On a lifting head, air is drawn from the suction grippers at the bottom up to hanging hoses higher up. This upright duct joins them and rides up and down with the head.

Datum: the duct's axis, at its lower end.
- A floor plate covers the lower end and carries a second hose spigot, also of 50 mm outside diameter, pointing down. A top plate lies 2,215 mm up. Both plates are welded on.
- On the right, 95 mm up: a hose spigot of 50 mm outside diameter.
- On the left, 1,235 mm up: a square cross duct, 80 mm outside, with a 50 mm passage.
- On the left, 95 mm up: a port for a vacuum switch, whose boss is 24 mm across.
- Room from the axis: 60 mm left, 64 mm right, 50 mm to the rear.
- Vacuum up to 0.39 bar; flow up to 320 m³/h.
- 12 a year.

Square tube gives flat walls, so the spigot, cross duct and switch boss can be welded on without shaped cuts. The cross duct is as wide as the tube, so its two side walls land on the rounded corners; the groove there, 0.8 mm open at its root, must be filled with weld to be airtight. I use 80 x 80 x 3 mm in S235. It matches the cross duct and leaves 10 mm to the rear, the tightest side.

At full flow, air moves through the 74 mm square inside at about 16 m/s, well below the speed in the 50 mm passages, so the duct is not the bottleneck. Vacuum pulls the walls in only lightly: 0.039 x 74² / (2 x 3²) = 12 MPa.

The tube is sawn to 2,215 mm and drilled in a jig. Each opening goes through one wall only: 51 mm on the right at 95 mm, 50 mm on the left at 1,235 mm, and 6 mm on the left at 95 mm for the switch. The spigot enters its hole, which locates it for welding. A 50 mm tube may be 0.5 mm over and would not enter a 50 mm hole; 51 mm leaves even that tube 0.5 mm of clearance, which the weld round the spigot covers.

The model, in FreeCAD:

```python
"""Riser. Its axis is z, with x to the right and y to the rear; z = 0 lies 1,415 mm below its lower end."""

import FreeCAD as App
import Part
from FreeCAD import Vector

RIGHT = Vector(1, 0, 0)
LEFT = Vector(-1, 0, 0)
VENT = 6
MAST_L = 2210
MAST_Z = 1430
MAST_TOP = MAST_Z + MAST_L
DUCT = 80
DUCT_WALL = 3
SPIGOT_D = 50
SPIGOT_HOLE = SPIGOT_D + 1  # the spigot's tube may be 0.5 over
RISER_Z = 1415
RISER_CAP_T = 10
RISER_OUTLET_Z = 1510
HEADER_Z = 2650


def rounded_bar(w, h, r, z, length):
    """An upright bar centred on the z axis, with its long edges rounded."""
    bar = Part.makeBox(w, h, length, Vector(-w / 2, -h / 2, z))
    return bar.makeFillet(r, [e for e in bar.Edges if e.BoundBox.ZLength > length / 2])


def hollow_section(w, h, wall, z, length):
    """Cold-formed hollow section to EN 10219."""
    outer = rounded_bar(w, h, 2 * wall, z, length)
    inner = rounded_bar(w - 2 * wall, h - 2 * wall, wall, z, length)
    return outer.cut(inner)


riser = hollow_section(DUCT, DUCT, DUCT_WALL, RISER_Z, MAST_TOP - RISER_CAP_T - RISER_Z)
riser = riser.cut(Part.makeCylinder(SPIGOT_HOLE / 2, DUCT_WALL, Vector(DUCT / 2, 0, RISER_OUTLET_Z), LEFT))
riser = riser.cut(Part.makeCylinder(SPIGOT_D / 2, DUCT_WALL, Vector(-DUCT / 2, 0, HEADER_Z), RIGHT))
riser = riser.cut(Part.makeCylinder(VENT / 2, DUCT_WALL, Vector(-DUCT / 2, 0, RISER_OUTLET_Z), RIGHT))

result = riser
Part.show(result)
```
